This red plate joins a toy robot's waist to its base, one on each side; 100,000 a year. Take the rear axle's centre as datum, x forward and z up, in mm.

The plate fills a 3.7 gap between the waist's steel flange and the base strip. M4 screws fix it to the flange at (40, 20), (40, 40) and (40, 50), and to the base strip at (10, 0). Each may clamp with 250 N; the flat under a head is 5.4 across. A 4 mm axle turns in the flange at (40, 30) and must not rub on the plate. The flange's holes are all 4.2 wide. Another axle turns at (0, 0).

Below, a bracket's top face lies at z = −6.8 from x = 5 to 15. Keep behind x = 52 and below z = 65. The plate carries about 2 N of body weight. Use is indoors. We want one tool for both sides, and our tools open straight.

One tool for both sides means a plate that is the same on both faces, so I make it symmetrical about its middle plane. Injection-moulded ABS gives the red colour without paint.

Thickness is 3.7 mm at the rim and screw bosses, to fill the gap. Between them, pockets from both faces leave a 2.1 mm web, which avoids a thick slab that would sink. The 6.8 mm bosses carry the clamp load straight through. Under a head the pressure is 250 N / 8.6 mm² ≈ 29 N/mm², which ABS bears, though with little to spare.

Screw holes are 4.2 mm. The upper axle's hole is 5 mm: the plate can shift 0.2 mm on its screws and the axle 0.1 mm in the flange, which still leaves 0.2 mm between them. The outline starts at x = 5.5, clear of the rear axle, and its lower edge at −6.3 clears the bracket by 0.5 mm. Two spare grid holes and three slots complete it. The outline, holes and slots have 1° draft each way from the middle. The pocket walls are drawn straight; they are only 0.8 mm deep, but the toolmaker should give them 1° too.

The model, in CadQuery:

```python
"""Side plate, about the rear axle: x is forward, y is up (the brief's z), and z = 0 is the middle of the thickness."""

import math

import cadquery as cq

PITCH = 10
HOLE = 4.2
T = 0.7
DRAFT = 1
ROOT_R, POCKET_R, EDGE_R = 0.3, 0.4, 0.4  # inside corners and rims of mouldings
LINK_T = 3
BOSS_D = 6.8
PLATE_T, PLATE_WEB, PLATE_RIM, SLOT_RIM = LINK_T + T, 2.1, 2, 1.2
PLATE_OUTLINE = [(5.5, -6.3, 2.5), (17.5, -6.3, 4), (26, 0.3, 20), (44.5, 5, 6), (44.5, 54.5, 5), (35.4, 58, 2.4),
                 (31.5, 44, 40), (23, 30.5, 30), (5.5, 18.5, 11)]
PLATE_SLOTS = [((25, 24.2), (32.3, 31.7), 3.2), ((20.5, 13), (30, 16.3), 4.4), ((22.5, 3.5), (31.5, 6.7), 4.4)]
PLATE_HOLES = [(PITCH, 0), (PITCH, PITCH), *[(4 * PITCH, k * PITCH) for k in (1, 2, 4, 5)]]
AXLE_PASS = 5  # the upper axle clears the plate wherever its screws let it sit, and bears in the waist's flanges alone
AXLES = {"rear": (0, 0), "front": (10 * PITCH, 0), "upper": (4 * PITCH, 3 * PITCH)}  # x, and height over the lower axles


def pocket_cutter(pockets, floor):
    """Pockets from the height floor upward, with rounded corners and a radius at their root."""
    rounded = pockets.outerWire().offset2D(-POCKET_R)[0].offset2D(POCKET_R)[0]
    cutter = cq.Solid.extrudeLinear(rounded, pockets.innerWires(), cq.Vector(0, 0, LINK_T))
    return cq.Workplane(obj=cutter).translate((0, 0, floor)).faces("<Z").edges().fillet(ROOT_R)


def openings(sketch, hole_d, rim, mode):
    """Add to the sketch, or subtract from it, the holes, the axle's pass and the slots, the last two with a rim."""
    sketch.push(PLATE_HOLES).circle(hole_d / 2, mode=mode).reset()
    sketch.push([AXLES["upper"]]).circle(AXLE_PASS / 2 + rim, mode=mode).reset()
    for (x0, y0), (x1, y1), width in PLATE_SLOTS:
        length = math.hypot(x1 - x0, y1 - y0)
        angle = math.degrees(math.atan2(y1 - y0, x1 - x0))
        sketch.push([((x0 + x1) / 2, (y0 + y1) / 2)]).slot(length, width + 2 * rim, angle, mode=mode).reset()
    return sketch


outline = cq.Face.makeFromWires(cq.Wire.makePolygon([cq.Vector(x, y, 0) for x, y, _ in PLATE_OUTLINE], close=True))
for x, y, radius in PLATE_OUTLINE:
    corner = min(outline.Vertices(), key=lambda v: (v.Center() - cq.Vector(x, y, 0)).Length)
    outline = outline.fillet2D(radius, [corner])

pockets = cq.Sketch().face(outline.outerWire().offset2D(-PLATE_RIM)[0])
pockets = openings(pockets, BOSS_D, SLOT_RIM, "s").clean()
cutter = pocket_cutter(pockets.faces().val(), PLATE_WEB / 2)

holes = (
    cq.Workplane("XY")
    .placeSketch(openings(cq.Sketch(), HOLE, 0, "a"))
    .extrude(PLATE_T / 2, taper=-DRAFT)
)

result = (
    cq.Workplane(obj=outline.outerWire())
    .toPending()
    .extrude(PLATE_T / 2, taper=DRAFT)
    .faces(">Z")
    .edges()
    .fillet(2 * EDGE_R)
    .cut(cutter)
    .cut(holes)
    .mirror("XY", union=True)
)
```
